- **Job:** ties together the lower ends of four frame legs under a rotary indexing table, and stands on four levelling mounts.
- **Datum:** the table's axis; angles run anticlockwise from +x.
- **Mounts:** M12 studs on a 485 mm radius at 45°, 135°, 225° and 315°. Each pushes up with 19.7 kN.
- **Three legs:** channels 184 wide and 100 deep, open inward, their outer faces 540 mm from the axis at 45°, 135° and 315°.
- **Fourth leg:** 6 mm sheet. One flange has its outer face on x = -300 and runs from y = -444 to -271. The web's outer face is 531 mm out, square to 245°.
- **Motor:** its air inlet hangs 64 mm above this part's underside and needs 36 mm of free air.
- **Centre:** a 500 mm column passes through.
- **Floor space:** 1.3 x 1.3 m, indoors.
- **Quantity:** 60 a year.

A flat ring of S235 plate, laser cut and drilled, gives all four legs a face to be welded to and leaves the centre open.

The legs set its width. Their outer corners reach a radius of 546 mm, so Ø1,135 leaves over 20 mm for the outside welds. The fourth leg's flange comes in to 400 mm, and the Ø780 bore leaves 10 mm there.

Three mounts stand between the flanges of their legs. The fourth, at 225°, stands 43 mm outside its leg's flange, so the plate has to carry that load across. Along that flange the ring is 232 mm wide, so the bending stress is 19,700 x 43 / (232 x 20² / 6) = 55 N/mm² at 20 mm thickness. At 10 mm it would be 219, close to the steel's yield of 235.

Thicker plate would take air from the motor: 20 mm leaves 44 under its inlet, where 36 are needed. The stud holes are Ø13.5, so the M12 studs pass freely.

The part in build123d (millimetres):

```python
"""Bottom ring."""

import math
from build123d import *

FRAME_D, FRAME_BORE = 1135, 780
RING_T = 20  # thickness of the plate
FOOT_R = 485
FOOT_ANGLES = (45, 135, 225, 315)
STUD_D = 12
THREADS = {  # pitch, tapping drill, clearance hole, counterbore
    4: (0.7, 3.3, 4.5, 8),
    5: (0.8, 4.2, 5.5, 10),
    6: (1, 5, 6.6, 11),
    8: (1.25, 6.8, 9, 14),
    10: (1.5, 8.5, 11, 17.5),
    12: (1.75, 10.2, 13.5, 20),
}
DOWN = (Align.CENTER, Align.CENTER, Align.MAX)


def polar(radius, angle):
    return radius * math.cos(math.radians(angle)), radius * math.sin(math.radians(angle))


def circle_of(radius, angles, z=0):
    return [Pos(*polar(radius, a), z) for a in angles]


def ring_section(inner, outer, low, high, edge=0):
    """A rectangle between those radii and levels, to revolve; edge chamfers it."""
    with BuildSketch(Plane.XZ) as half:
        with Locations(((inner + outer) / 2, (low + high) / 2)):
            Rectangle(outer - inner, high - low)
        if edge:
            chamfer(half.vertices(), edge)
    return half.sketch


def drilled(d, depth):
    Cylinder(d / 2, depth, align=DOWN, mode=Mode.SUBTRACT)


with BuildPart() as ring:
    revolve(ring_section(FRAME_BORE / 2, FRAME_D / 2, 0, RING_T), Axis.Z)
    with Locations(*circle_of(FOOT_R, FOOT_ANGLES, RING_T)):
        drilled(THREADS[STUD_D][2], RING_T)

result = ring.part
```
